A thumb lever on a gauge needs a pivot support on the head's rim. The head has a flat seat there; x runs along it, y across, and heights are from it.

On the seat stands a dovetail, from x -0.5 to 3.2. It is 2.3 mm high, with a 2.4 mm neck and 45 degree flanks, and its top is 6.4 mm wide. Two M2 threads are at x -2.8, y ±3.5; their screw heads are 4 mm across.

The lever's pivot lies at x 4.4, 10.3 mm up, parallel to y. The lever has two ears whose outer faces are 15 mm apart, and a 1.7 mm pin goes through them. It rocks by 19 degrees.

A 50 N press by the thumb puts 104 N on the pin: 82 N along +x and 64 N down onto the seat. The support is visible and gets touched. Make 10,000 a year.

Two ears on one pin ask for two cheeks, so this is a U folded from 1.2 mm S355 strip and nickel plated. The cheeks are 15.6 mm apart inside, which leaves the lever 0.3 mm on each side. Their 1.8 mm pivot holes are drilled in a jig after folding, so they are in line.

The base has a 5 mm slot, open toward +x, that slides under the dovetail's flanks. Its closed end meets the dovetail at x -0.5. The 82 N push therefore goes into solid metal, and the screws only hold the base down.

The same push tips the bracket forward. About 910 N·mm over 6.2 mm asks some 150 N of the two screws together, with the dovetail as a second hold.

The cheeks taper to a 2.7 mm radius round the pin. This keeps 1.8 mm of steel beside the hole.

The model, in FreeCAD:

```python
"""Lever bracket."""

import FreeCAD as App
import Part
from FreeCAD import Vector
from math import cos, radians, sin, tan

washer_z = 124.8
head_z = 82
lever_t = 2
lever_slope = 22
pin_drop = 3.2
fork_lead, crown_r = [(6, 0), (30, 16), (5.5, 0)], 34
ear_root = 4.5
ear_bend = 1
pivot_hole = 1.8
pivot_x = 36.4
bracket_angle, bracket_seat, bracket_t, bracket_x, nose_r, cheek_taper = 38, 32.4, 1.2, (-5.1, 3.4), 2.7, 13
bracket_in = ear_root + ear_bend + lever_t + 0.3
bracket_out = bracket_in + bracket_t
dovetail_x = (-0.5, 3.2)
dovetail_neck = 1.2
lock_x = -2.8
lock_y = (-3.5, 3.5)
bracket_slot = 2 * (dovetail_neck + bracket_t + 0.1)


def polar(r, angle):
    return Vector(r * cos(radians(angle)), r * sin(radians(angle)), 0)


def turned(v, angle):
    c, s = cos(radians(angle)), sin(radians(angle))
    return Vector(v.x * c - v.y * s, v.x * s + v.y * c, 0)


def walk(start, heading, runs):
    """The place and heading at the start of a strip and at the end of each of its runs."""
    stations = [(Vector(*start), heading)]
    for size, turn in runs:
        at, heading = stations[-1]
        chord = 2 * size * sin(radians(abs(turn) / 2)) if turn else size
        stations.append((at + polar(chord, heading + turn / 2), heading + turn))
    return stations


crown = walk((0, pin_drop, 0), 0, [*fork_lead, (crown_r, -lever_slope - fork_lead[1][1])])[-1][0]
pivot_z = washer_z - turned(crown, lever_slope).y
bracket_pin = turned(Vector(pivot_x, pivot_z - head_z, 0) - polar(bracket_seat, bracket_angle), 90 - bracket_angle)
cheek_tip = bracket_pin + polar(nose_r / sin(radians(cheek_taper / 2)), 90 - bracket_angle + cheek_taper / 2)
cheek_edge = [(x, cheek_tip.y + (x - cheek_tip.x) * tan(radians(90 - bracket_angle + lean))) for x, lean in zip(bracket_x, (0, cheek_taper))]
cheek = [cheek_edge[0], (cheek_tip.x, cheek_tip.y), cheek_edge[1]]


def trough(half_width, z, r):
    """A long block standing on z, with its two lower edges rounded."""
    block = Part.makeBox(20, 2 * half_width, 2 * bracket_t + 15, Vector(bracket_x[0], -half_width, z))
    lower = [e for e in block.Edges if e.BoundBox.XLength > 1 and e.BoundBox.ZMax < z + r]
    return block.makeFillet(r, lower)


def make_bracket():
    """z = 0 lies on the body's seat; the slot in the base slides onto the dovetail toward +x, and two screws lock it there."""
    (x0, x1), t = bracket_x, bracket_t
    channel = trough(bracket_out, 0, 2 * t).cut(trough(bracket_in, t, t))

    reach = bracket_out + 1
    outline = [(x0, 0), *cheek, (x1, 0), (x0, 0)]
    profile = Part.makePolygon([Vector(x, -reach, z) for x, z in outline])
    side = Part.Face(profile).extrude(Vector(0, 2 * reach, 0))
    nose = max(side.Edges, key=lambda e: e.CenterOfMass.z)
    side = side.makeFillet(nose_r, [nose])

    pivot = Part.makeCylinder(pivot_hole / 2, 2 * reach, Vector(bracket_pin.x, -reach, bracket_pin.y), Vector(0, 1, 0))
    slot = Part.makeBox(10, bracket_slot, 2 * t, Vector(dovetail_x[0], -bracket_slot / 2, 0))
    screws = [Part.makeCylinder(1.1, t, Vector(lock_x, y, 0)) for y in lock_y]

    bracket = channel.common(side)
    for tool in [pivot, slot, *screws]:
        bracket = bracket.cut(tool)
    return bracket.removeSplitter()


result = make_bracket()
Part.show(result)
```
